On each side of a block-built toy robot, one piece holds the track's wheels in place. One design should serve both sides. The datum is the drive axle's centre.

- Drive axle: 4.8 mm across, turning through the piece, with a 5.9 x 0.8 mm collar on the hull side.
- Idler axle: 78.5 mm forward, 3.7 mm down. Roller axle: 24 mm forward, 30.5 mm up. Both are cross axles (4.8 mm, ribs 1.84 mm) that must not turn; their 5.9 x 0.8 mm heads lie on the hull side.
- Hull pins: 8 and 56 mm forward, level with the datum, for 4.9 mm holes counterbored 6.2 x 0.8 mm.
- Between hull and wheel spacers: 8.2 mm.
- The track passes 8 mm above the roller axle, and 15 mm or more from the others.
- Load: 8.6 N at the idler, 16 mm outboard of the piece's middle.
- Children expect pin holes on an 8 mm grid.
- 200,000 a year.

I make it a flat ABS beam, 7.8 mm thick and 7.5 mm wide, the same on both faces. It then fits either side, and a plain mould parted through the middle forms it.

The idler's pull acts 16 mm outboard and bends the beam sideways by 8.6 x 16 = 138 N mm. At a pin hole the section modulus is about 20 mm³, so the stress is 7 MPa, well within ABS.

A straight run of ten holes goes forward from the drive axle, then a short knee drops to the idler. The drive hole is 5.05 mm and lets its axle turn. Idler and roller have cross holes, which hold their axles fast. Both are sunk 0.8 mm at each face, so the heads lie flush.

The upright is 30.5 mm high, which is not a whole number of cells. Four equal steps would be 7.6 mm, 0.4 mm short of the grid, and a second block wouldn't pin across two holes there. So the upright's pin holes stand 8 and 16 mm above the straight run's holes. A third at 24 mm would leave only 0.3 mm between its counterbore and the roller's, so there is none. That would leave 8.3 mm of solid ABS between the counterbores, which would sink and spoil the roller's cross hole. A pocket 5 mm square and 3 mm deep, midway between them in each face, cores it; 1.8 mm stays between the two pockets.

The model, in build123d:

```python
"""Track frame. The drive axle turns in it; the stub axles of idler and roller stand fast in cross holes.
The origin lies 25 mm below the drive axle's centre, halfway through the thickness; x runs to the rear and y up."""

import math
from functools import cache
from build123d import *

M = 8  # grid
PLAY = 0.1  # each block stands this far inside its cell
THICK = M - 2 * PLAY  # a beam, along its holes
WIDE = 7.4  # a beam, across its holes
HOLE, RUNNING_HOLE = 4.9, 5.05
COUNTERBORE, COUNTERBORE_DEEP = 6.2, 0.8
CATCH = THICK / 2 - COUNTERBORE_DEEP  # from a hole's middle to the step that a pin's lip holds on
AXLE, AXLE_RIB = 4.8, 1.84
GRIP, RIB_PLAY = 0.02, 0.06  # a cross hole grips only the four tips of its axle and clears the ribs' flanks: 11 to 16 N to slide, under 10 MPa in the wall
LAND, CROSS_LAND = 1.4, 1  # a pin hole and a cross hole have no draft for this far each side of the grip's middle
DRAFT = 0.6
DRIVE, ROLLER = (0, 25), (-24, 55.5)
IDLER = (-78.5, 21.3)  # it fills the front of the loop: pulled, the 23 links keep 3 mm of slack, and lifting them out of a wheel takes 6
LEAD_IN = 0.3
X, Y, Z = Vector(1, 0, 0), Vector(0, 1, 0), Vector(0, 0, 1)


def at(x, y, z, axis=Z, along=None):
    """A place: the piece's z along axis, its x along along."""
    return Plane((x, y, z), x_dir=along or (Y if abs(axis.X) > 0.9 else X), z_dir=axis).location


def circle(d):
    with BuildSketch() as s:
        Circle(d / 2)
    return s.sketch


def polygon(*corners):
    with BuildSketch() as s:
        Polygon(*corners, align=None)
    return s.sketch


def cross(tips=0.0, flanks=0.0):
    """The section of a cross axle, or of a hole that is so much larger."""
    with BuildSketch() as s:
        Rectangle(M, AXLE_RIB + flanks)
        Rectangle(AXLE_RIB + flanks, M)
        Circle((AXLE + tips) / 2, mode=Mode.INTERSECT)
    return s.sketch


def prism(outline, z0, z1, taper=DRAFT):
    """An outline that lies at z0, drawn to z1 with draft."""
    with BuildPart() as p:
        extrude(outline, abs(z1 - z0), dir=Z, taper=taper)
    return (p.part if z1 > z0 else p.part.mirror(Plane.XY)).translate((0, 0, z0))


def slab(outline, half=THICK / 2, taper=DRAFT):
    """An outline drafted both ways from the parting."""
    with BuildPart() as p:
        add(prism(outline, 0, half, taper))
        mirror(about=Plane.XY)
    return p.part


def opening(outline, half=THICK / 2, web=0.0, taper=DRAFT):
    """What two cores take out of a slab, one from each face."""
    with BuildPart() as p:
        add(prism(outline, half, web / 2, taper))
        mirror(about=Plane.XY)
    return p.part


def turned(*corners):
    """A profile of (radius, z), revolved."""
    with BuildPart() as p:
        with BuildSketch(Plane.XZ):
            Polygon(*corners, align=None)
        revolve(axis=Axis.Z)
    return p.part


def lean(depth, angle=DRAFT):
    return depth * math.tan(math.radians(angle))


@cache
def pin_hole(d=HOLE):
    half = [(d / 2, LAND), (d / 2 + 0.03, CATCH), (COUNTERBORE / 2 - 0.03, CATCH), (COUNTERBORE / 2 + 0.03, CATCH + 2), (0, CATCH + 2)]
    return turned(*[(r, -z) for r, z in reversed(half)], *half)


def cross_mouth(depth):
    """From z = 0 down to a cross hole's grip: the lead-in, and a drafted stretch that only guides the axle."""
    with BuildPart() as p:
        add(prism(cross(2 * lean(depth) - GRIP, 2 * lean(depth) + RIB_PLAY), 0, -depth))
        add(turned((0, 0), (AXLE / 2 + LEAD_IN, 0), (AXLE / 2 - LEAD_IN, -2 * LEAD_IN), (0, -2 * LEAD_IN)))
    return p.part


@cache
def cross_hole(half=THICK / 2):
    with BuildPart() as p:
        with Locations((0, 0, half)):
            add(cross_mouth(half - CROSS_LAND))
        mirror(about=Plane.XY)
        add(prism(cross(-GRIP, RIB_PLAY), -CROSS_LAND, CROSS_LAND, 0))
    return p.part


@cache
def web_pockets():
    """The four small pockets between two holes of a beam."""
    with BuildPart() as p:
        add(opening(polygon((0, 1.4), (1.05, 2.65), (-1.05, 2.65)), web=2.8, taper=2))
        mirror(about=Plane.XZ)
    return p.part


def flat_beam(runs, special=None):
    """A beam of straight runs in one plane, with a hole in each cell; special gives other holes by their place."""
    holes, webs = {}, []
    with BuildSketch() as plan:
        for a, b in ((Vector(a), Vector(b)) for a, b in runs):
            way, count = (b - a).normalized(), round((b - a).length / M)
            spots = [a + (b - a) * k / count for k in range(count + 1)]
            holes |= {(round(v.X, 1), round(v.Y, 1)): v for v in spots}
            webs += [at(*(u + v) / 2, Z, way) for u, v in zip(spots, spots[1:]) if (v - u).length > M - 0.4]
            with Locations(at(*(a + b) / 2, Z, way)):
                SlotCenterToCenter((b - a).length, WIDE + 0.1)
    with BuildPart() as p:
        add(slab(Face(plan.face().outer_wire())))
        for key, spot in holes.items():
            with Locations(spot):
                add((special or {}).get(key, pin_hole()), mode=Mode.SUBTRACT)
        with Locations(*webs):
            add(web_pockets(), mode=Mode.SUBTRACT)
    return p.part


@cache
def sunk_cross_hole():
    with BuildPart() as p:
        add(opening(circle(COUNTERBORE), web=2 * CATCH, taper=2))
        add(cross_hole(CATCH))
    return p.part


knee = (-9 * M, DRIVE[1])
foot, top_pin = (ROLLER[0], DRIVE[1]), (ROLLER[0], DRIVE[1] + 2 * M)  # the upright's pin holes keep to the grid
POCKET, POCKET_WEB = 5, 1.8  # a square pocket in each face cores the upright under the roller's hole; the second stays between the two
pocket_at = (ROLLER[0], round((top_pin[1] + ROLLER[1]) / 2, 1))  # midway, where the beam would have another pin hole
side = POCKET / 2
pocket = opening(polygon((-side, -side), (side, -side), (side, side), (-side, side)), web=POCKET_WEB)

result = flat_beam([(DRIVE, knee), (knee, IDLER), (foot, top_pin), (top_pin, ROLLER)], {DRIVE: pin_hole(RUNNING_HOLE), IDLER: sunk_cross_hole(), ROLLER: sunk_cross_hole(), pocket_at: pocket})
```
